Each shelf of an incubator slides on two of these parts, which hang between a front and a rear upright. One version must fit both sides, without tools.

Datum: x inward from the uprights' faces, z up from the sliding face; mm.

- Uprights: 1.21 thick, slots 430 apart, 18 free behind. Slot bottoms at z = 8.
- Front slot: a notch 4 wide and 5 deep below a window 15 high.
- Rear slot: an entry 4 wide and 15 high, then 6 sideways under a roof 7.4 above the slot's bottom.
- Shelf: edge at x = 3, sides 13 high. Stop tabs at x = 16 to 24 hang 3.4 below the sliding face, 245 behind the runner's front end when closed. They must stop the shelf after 225, and pass when it is lifted.
- Shelf drawn: 124 N down at the front end, 37 N up at 238 behind it.
- Humid; 180 °C; 70% ethanol.
- 6,000 a year.

A drawn shelf presses down at the front and up behind, so the runner is a channel that holds it both ways. The shelf slides on a flange 13 mm wide, and a lip 17 mm above stops it tipping. With sides 13 mm high it can rise 4 mm, enough to lift its 3.4 mm tabs over the stops.

The tabs run 3 mm clear of the flange. At each end a lug, 20 mm long, widens the flange to 26 mm and catches them: 245 - 20 = 225 mm of travel.

Both ends also carry the same hook, so the piece turns end for end to serve the other side. The neck is 7 mm high and fits under the rear roof; with its barb the hook is 12 mm high and passes the 15 mm openings. The barb's edge slants by 1.2 mm, which takes up play as it drops.

Laser cutting and folding make all this from one blank of 304 stainless steel. At 1.52 mm thick, the web leaves 1.5 mm beside the shelf.

The model, in CadQuery:

```python
"""Runner. A channel that opens toward +x; the shelf slides on z = 0."""

import cadquery as cq

T = 1.21
MEDIUM = 1.52
SHELF_SIDE = 13
SHELF_LIFT = 4
RACK_L = 430
RUNNER_L = RACK_L - 4 * MEDIUM
RUNNER_H = SHELF_SIDE + SHELF_LIFT + MEDIUM
HOOK_Z = 8
LUG = 20
HOOK_NECK = 7
HOOK_BARB = 5


def mid(length):
    return -length / 2, length / 2


end, t = (RACK_L + MEDIUM) / 2, MEDIUM

channel = (
    cq.Workplane("XZ")
    .polyline([
        (9, RUNNER_H), (0, RUNNER_H), (0, -t), (13, -t),
        (13, 0), (t, 0), (t, RUNNER_H - t), (9, RUNNER_H - t),
    ])
    .close()
    .extrude(RUNNER_L / 2, both=True)
    .edges("|Y").edges(">>X[1]").fillet(t)
    .edges("|Y").edges("<X").fillet(2 * t)
)

lugs = (
    cq.Workplane("XY", origin=(13, 0, -t))
    .pushPoints([(0, y) for y in mid(RUNNER_L - LUG)])
    .box(13, LUG, t, centered=(False, True, False))  # whichever lug is in front stops the shelf
)

strap = (
    cq.Workplane("XY", origin=(0, 0, HOOK_Z))
    .polyline([
        (-8, -end), (t, -end), (t, end), (-8, end),
        (-8, end - t), (0, end - t), (0, t - end), (-8, t - end),
    ])
    .close()
    .extrude(HOOK_NECK)
    .edges("|Z").edges(">>X[-2]").fillet(t)
    .edges("|Z").edges(">X").fillet(2 * t)
)

result = channel.union(lugs).union(strap)
for y in mid(RACK_L):
    hook = (
        cq.Workplane("XZ", origin=(-T, y, HOOK_Z))
        .polyline([(0, 0), (T - 8, 0), (T - 8, -HOOK_BARB), (-1.2, -HOOK_BARB)])  # tapered hooks take up the play
        .close()
        .extrude(t / 2, both=True)
    )
    result = result.union(hook)
```
